- A drone's battery is strapped down on six soft rests. This is the rest used on the two end decks.
- The battery's flat underside must lie 3 mm above the deck.
- Allow 30 N for the whole pack, so 5 N here, plus the pull of the strap. It mustn't creep forward or back in hard braking.
- Screw heads stand on the deck to the left and right, leaving 32 mm between them.
- The deck is smooth phenolic laminate. Outdoor use, -10 to 40 °C, sun and dust.
- Yearly need: 2,000.

Grip and weather decide the material. EPDM rubber holds a smooth battery case by friction and stands sun and cold.

The pad is die-cut from 3 mm sheet, so the sheet itself gives the height that the battery needs and no face has to be machined. It is stuck to the deck.

In plan it is 27 x 24.5 mm, which leaves 2.5 mm to the screw heads on each side. Over that 660 mm², the pack's 5 N is less than 0.01 MPa. The strap presses harder: drawn to 50 N, it pulls down on both sides of the battery with 100 N in all. Even if this pad bore all of that, 105 N would give 0.16 MPa. With a modulus of about 3 MPa the rubber then sinks some 5%, or 0.16 mm, so the battery stays level. The corners are rounded to 2.5 mm, because a square corner is where a stuck pad starts to peel.

The part in CadQuery (millimetres):

```python
"""Deck pad."""

import cadquery as cq

TUBE = 22
ARM_Z = 37
PLATE, DECK = 3, 2
TUBE_TOP = ARM_Z + TUBE / 2
TOP_Z = TUBE_TOP + PLATE
HIGH_DECK_TOP = TOP_Z + DECK
PAD, PAD_CORNER, PAD_TOP = (27, 24.5), 2.5, HIGH_DECK_TOP + 3  # all six pads end at one height
thick = PAD_TOP - HIGH_DECK_TOP

# the sheet's fine anti-slip grain is left smooth
pad = cq.Workplane("XY").rect(*PAD).extrude(thick).edges("|Z").fillet(PAD_CORNER)

result = pad
```
